Grippers are bolted to the last turning part of a robot arm. Design that part. Distances are from the joint drive's output face, positive towards the tool.

- Tool side: ISO 9409-1-50-4-M6, so 63 mm across, a 31.5 mm recess at least 6 mm deep, four M6 threads on a 50 mm circle, and a 6 mm pin hole. The face lies at 13.5 mm.
- Drive side: output boss 34 mm across, standing 2.5 mm out of a fixed case. It has eight M3 threads, 7 mm deep, on a 24 mm circle, and a 3 mm dowel on that circle, midway between two threads, 3.5 mm proud.
- Housing round it: 64 mm bore, ending at 7.5 mm.
- Load: 3 kg, centred 100 mm beyond the tool face; 28 N m of twist in peaks.
- Tool screws must not reach the drive behind.
- 200 a year; tools are changed often.

Frequent tool changes wear threads, so I choose 7075-T6, turned and anodised black.

The disc is 63 mm across and 15 mm thick. On the drive side a 34 mm recess, 1.5 mm deep, centres it on the output boss. The disc's back then stays 1 mm clear of the fixed case. On the tool side the 31.5 mm recess goes 9.5 mm deep. Between the two is a 4 mm floor, which eight M3 x 10 screws clamp to the drive with 6 mm of thread. Their heads are 3 mm high, so 6.5 mm of the recess stays free for the tool's spigot.

A 3 mm dowel through the floor sets the angle of the tool's pin hole. It stands 3.5 mm proud, so it stays below the floor's face.

The M6 threads are 9 mm deep and blind, like the 6 mm pin hole, so no tool screw can reach the drive. The face stands 6 mm out of the housing, with 0.5 mm of gap round the disc.

CAD program (CadQuery, mm):

```python
"""Tool flange. The face is ISO 9409-1-50-4-M6. The screws' heads lie under the recess's clear depth of 6, and the tool's holes are blind.

Z = 0 is the drive's output face, and +Z points into the drive: the tool's face lies at Z = -13.5."""

import math
import cadquery as cq

TOOL_THICK = 15
TOOL_D, TOOL_PCD, TOOL_RECESS, TOOL_PIN = 63, 50, 31.5, 6  # ISO 9409-1-50-4-M6
TOOL_THREAD_DEEP, TOOL_PIN_DEEP = 9, 7
BOSS_PILOT = 1.5
DOWEL_HOLE = 3.02
PITCH = {2: 0.4, 2.5: 0.45, 3: 0.5, 4: 0.7, 6: 1, 8: 1.25, 10: 1.5}
CLEAR = {2: 2.4, 2.5: 2.9, 3: 3.4, 4: 4.5, 6: 6.6, 8: 9, 10: 11}

BOSS = 34
OUT_PCD, OUT_SCREW, OUT_SCREWS = 24, 3, 8
FLOOR = 4  # what the output screws clamp


def lean(length, angle):
    return abs(length) * math.tan(math.radians(angle))


def drilled(d, depth, core, floor):
    """A cutter that points up: a bore of one depth, and a narrower drill's deeper floor."""
    return (
        cq.Workplane("XZ")
        .polyline([(0, -1), (d / 2, -1), (d / 2, depth), (core, depth), (core, floor), (0, floor + lean(core, 20))])
        .close()
        .revolve(360, (0, 0), (0, 1))
        .val()
    )


def tapped(d, depth):
    """A blind thread, with the tap drill three pitches deeper."""
    return drilled(d, depth, (d - PITCH[d]) / 2, depth + 3 * PITCH[d])


def reamed(d, depth):
    """A blind pin hole, with the drill 1.5 deeper."""
    return drilled(d, depth, round(d - 0.2, 1) / 2, depth + 1.5)


LEAD_IN = 0.4
FLANGE_FACE = BOSS_PILOT - TOOL_THICK
TOOL_RECESS_DEEP = -FLANGE_FACE - FLOOR

tool_face = cq.Workplane("XY", origin=(0, 0, FLANGE_FACE))
threads = tool_face.polarArray(TOOL_PCD / 2, 45, 360, 4).eachpoint(lambda place: tapped(6, TOOL_THREAD_DEEP).moved(place))
pin = tool_face.pushPoints([(TOOL_PCD / 2, 0)]).eachpoint(lambda place: reamed(TOOL_PIN, TOOL_PIN_DEEP).moved(place))

flange = (
    tool_face.circle(TOOL_D / 2)
    .extrude(TOOL_THICK)
    .faces("<Z")
    .workplane()
    .hole(TOOL_RECESS, TOOL_RECESS_DEEP)
    .faces(">Z")
    .workplane()
    .hole(BOSS, BOSS_PILOT)
)
flange = (
    flange.faces("<Z").edges(cq.selectors.RadiusNthSelector(0)).chamfer(LEAD_IN)
    .faces(">Z").edges(cq.selectors.RadiusNthSelector(0)).chamfer(LEAD_IN)
    .faces("<Z").edges(cq.selectors.RadiusNthSelector(-1)).chamfer(0.5)
    .faces(">Z").edges(cq.selectors.RadiusNthSelector(-1)).chamfer(0.3)
)
flange = flange.cut(threads).cut(pin)
flange = (
    flange.faces(">Z")
    .workplane(origin=(0, 0, BOSS_PILOT))
    .polarArray(OUT_PCD / 2, 180 / OUT_SCREWS, 360, OUT_SCREWS)
    .hole(CLEAR[OUT_SCREW])
    .faces(">Z")
    .workplane(origin=(0, 0, BOSS_PILOT))
    .pushPoints([(OUT_PCD / 2, 0)])
    .hole(DOWEL_HOLE)
)

result = flange
```
